This gear sits on a servo motor and drives the swivel reducer of a welding robot. The motor gives 2.39 N m rated and 7.2 N m at its peak, and runs both ways at up to 3,350 rpm.

Distances count from the motor's mounting face along its shaft. The shaft is 19 mm in diameter and 35 mm long. Its key is 6 mm wide, lies from 8 to 33 mm, and its top is 12 mm from the axis. The reducer's gear has 94 teeth of module 1.5 and 20° pressure angle, and its teeth lie from 25 to 37 mm. The two axes are 90 mm apart. The gear runs in grease, in a pocket 46 mm across and 39 mm deep; the motor's pilot fills the first 3 mm. It must not creep along the shaft. We need 1,500 a year.

The centre distance settles the teeth: 2 × 90 / 1.5 = 120 in all, less 94, leaves 26. The tip circle is then 42 mm, 2 mm clear of the pocket all round.

At the motor's peak a tooth carries 7.2 / 0.0195 = 370 N. The load reverses all day, so I hob the teeth in 16MnCr5 and case-harden them. The toothed face is 14 mm wide and covers the mating 12 mm by 1 mm at each end. Each tooth is thinned by 0.09 mm for backlash.

The mesh lies at the shaft's tip, so a 34 mm hub runs back toward the motor. It is smaller than the 35.25 mm root circle, which lets the hob run out over it. The whole gear is 33 mm long. An M5 set screw through the hub bears on the key and holds the gear in place.

The part in CadQuery (millimetres):

```python
"""Swivel pinion. Its toothed end lies on z = 0, 38 mm from the motor's mounting face, and z runs back toward the motor."""

import math
import cadquery as cq

LEAD = 0.5  # chamfer at both ends of the bore and on the rim of the hub
BACKLASH = 0.06  # of the module, off each tooth
SWIVEL_MODULE = 1.5
SWIVEL_PINION_TEETH = 26

face = 14
hub = 34
length = 33
bore = 19
screw = 5
key_width = 6
key_way = 12.3  # top of the hub's keyway, from the axis


def polar(radius, angle):
    return radius * math.cos(math.radians(angle)), radius * math.sin(math.radians(angle))


def gear(module, teeth):
    """Involute spur gear of 20 degrees, with a tooth on the first axis."""
    radius, pressure = module * teeth / 2, math.radians(20)
    base, root, tip = radius * math.cos(pressure), radius - 1.25 * module, radius + module

    def half_tooth(r):
        roll = math.acos(min(base / r, 1))
        return math.degrees((math.pi / 2 - BACKLASH) / teeth + math.tan(pressure) - pressure - math.tan(roll) + roll)

    sketch = cq.Workplane("XY").moveTo(*polar(root, -half_tooth(root)))
    for k in range(teeth):
        middle = 360 * k / teeth
        rising = [polar(r, middle - half_tooth(r)) for r in (root, radius, tip)]
        falling = [polar(r, middle + half_tooth(r)) for r in (tip, radius, root)]
        if k:
            sketch = sketch.lineTo(*rising[0])
        sketch = (
            sketch.threePointArc(*rising[1:])
            .lineTo(*falling[0])
            .threePointArc(*falling[1:])
        )
    return sketch.close()


wheel = (
    gear(SWIVEL_MODULE, SWIVEL_PINION_TEETH)
    .extrude(face)
    .union(cq.Workplane("XY").circle(hub / 2).extrude(length))
    .faces(">Z")
    .workplane()
    .hole(bore)
)
wheel = wheel.faces(">Z").edges().chamfer(LEAD)
wheel = wheel.edges(
    cq.selectors.BoxSelector((-bore / 2 - 1, -bore / 2 - 1, -1), (bore / 2 + 1, bore / 2 + 1, 1), boundingbox=True)
).chamfer(LEAD)

keyway = cq.Workplane("XY").box(key_way, key_width, length, centered=(False, True, False))
thread = (
    cq.Workplane("YZ", origin=(bore / 2, 0, (face + length) / 2))
    .circle(screw / 2)
    .extrude(hub / 2)
)

result = wheel.cut(keyway).cut(thread)
```
